Water enters a pool robot's filter basket through an upright chimney, and the dirt must not fall back when the pump stops. We need the valve on top of it. The chimney's mouth is 169 x 17 mm inside and 173 x 20 outside, and one long side is the basket's own wall, 2 mm thick. Take the chimney's rim as zero height. The wall has five 3 mm holes at 6.5 mm, spaced 38 mm apart about the middle, and its mesh begins at 12.5 mm. About 10 m³/h flows up through the mouth and should meet little resistance. The valve sits in chlorinated water with grit and leaves, and gets rinsed under a tap. 40,000 a year.

The flow reaches nearly 1 m/s in the mouth. Its dynamic pressure, 0.47 kPa on 2,870 mm², gives only 1.3 N, so the valve has to be very limp. A hinged plate would need a pin that grit can jam. One piece of silicone bends instead, and stands chlorine.

The leaf is 1 mm thick and 176 mm wide. It reaches 21 mm from the wall and so stands out about 1 mm past the chimney's rim at the ends and the front. A flange 1.5 mm thick and 10.5 high lies against the wall and ends 2 mm below the mesh.

Five stems on the flange fill the 3 mm holes. Each has a barb 4.6 mm across that is pulled through the wall, so no screws or glue are needed. A barb alone would leave nothing to pull: its tip enters the hole by only 0.5 mm before the barb jams, and doesn't come out of the 2 mm wall. So each tip runs on into a tail 2.2 mm thick and 12 mm long. About 10 mm of it stands out of the wall to be gripped, and it is cut off flush with the barb's tip once the barb is through. The silicone is soft enough for the barbs to strip out of a plain two-part mould.

CAD program (build123d, mm):

```python
"""Intake flap. y runs up the basket's wall from the basket's floor, so the chimney's rim is at y = 40; z points out through the wall."""

import math
from build123d import *

INTAKE_LENGTH = 170
INTAKE_WIDTH = 18
BASKET_WALL = 2
CHIMNEY = 40  # height of its rim above the basket's floor
FLAP_STEMS, FLAP_STEM_HEIGHT, FLAP_T, FLAP_HOLE, STEM_BARB = (-76, -38, 0, 38, 76), CHIMNEY + 6.5, 1, 3, 0.8
STEM_TAIL = 12  # length of the tail beyond a barb's tip


def oblong(x0, x1, y0, y1, r=0):
    return [(x0, y0, r), (x1, y0, r), (x1, y1, r), (x0, y1, r)]


def outline(corners, inset=0, z=0):
    """A closed line through corners (x, y, radius), drawn in by inset."""
    points = [Vector(x, y, z) for x, y, _ in corners]
    sense = math.copysign(1, sum(a.cross(b).Z for a, b in zip(points, points[1:] + points[:1])))
    bends = []
    for k, p in enumerate(points):
        a, b = (p - points[k - 1]).normalized(), (points[(k + 1) % len(points)] - p).normalized()
        p += Vector(-a.Y - b.Y, a.X + b.X) * (sense * inset / (1 + a.dot(b)))
        turn = math.atan2(a.cross(b).Z, a.dot(b))
        r = corners[k][2] and max(corners[k][2] - inset * sense * math.copysign(1, turn), 0.3)
        t = r * math.tan(abs(turn) / 2)
        bends.append((p - a * t, p + (b - a).normalized() * r * (1 / math.cos(turn / 2) - 1), p + b * t) if r else (p,))
    edges = []
    for last, bend in zip(bends[-1:] + bends, bends):
        edges.append(Edge.make_line(last[-1], bend[0]))
        if len(bend) > 1:
            edges.append(Edge.make_three_point_arc(*bend))
    return Wire(edges)


def slab(x0, x1, y0, y1, z0, z1):
    return Solid.make_box(x1 - x0, y1 - y0, z1 - z0, Plane((x0, y0, z0)))


def turned(corners):
    """A profile (radius, z) turned about z."""
    return Solid.revolve(Plane.XZ * Face(outline([(*c, 0)[:3] for c in corners])), 360, Axis.Z)


FLAP = oblong(-INTAKE_LENGTH / 2 - 3, INTAKE_LENGTH / 2 + 3, CHIMNEY, FLAP_STEM_HEIGHT + 4)  # its flange, which lies on the basket's wall

r, wall = FLAP_HOLE / 2, BASKET_WALL
stem = turned([(0, 0), (r, 0), (r, wall), (r + STEM_BARB, wall), (r + STEM_BARB, wall + 0.6), (1.1, wall + 2.2), (1.1, wall + 2.2 + STEM_TAIL), (0, wall + 2.2 + STEM_TAIL)])  # is pulled through the basket's wall by its tail, which is then cut off
with BuildPart() as flap:
    with BuildSketch():
        add(Face(outline(FLAP)))
    extrude(amount=1.5 * FLAP_T, dir=(0, 0, -1))
    add(slab(FLAP[0][0], FLAP[1][0], CHIMNEY, CHIMNEY + FLAP_T, -INTAKE_WIDTH - BASKET_WALL - 1, 0))  # leaf
    add([Pos(x, FLAP_STEM_HEIGHT) * stem for x in FLAP_STEMS])

result = flap.part
```
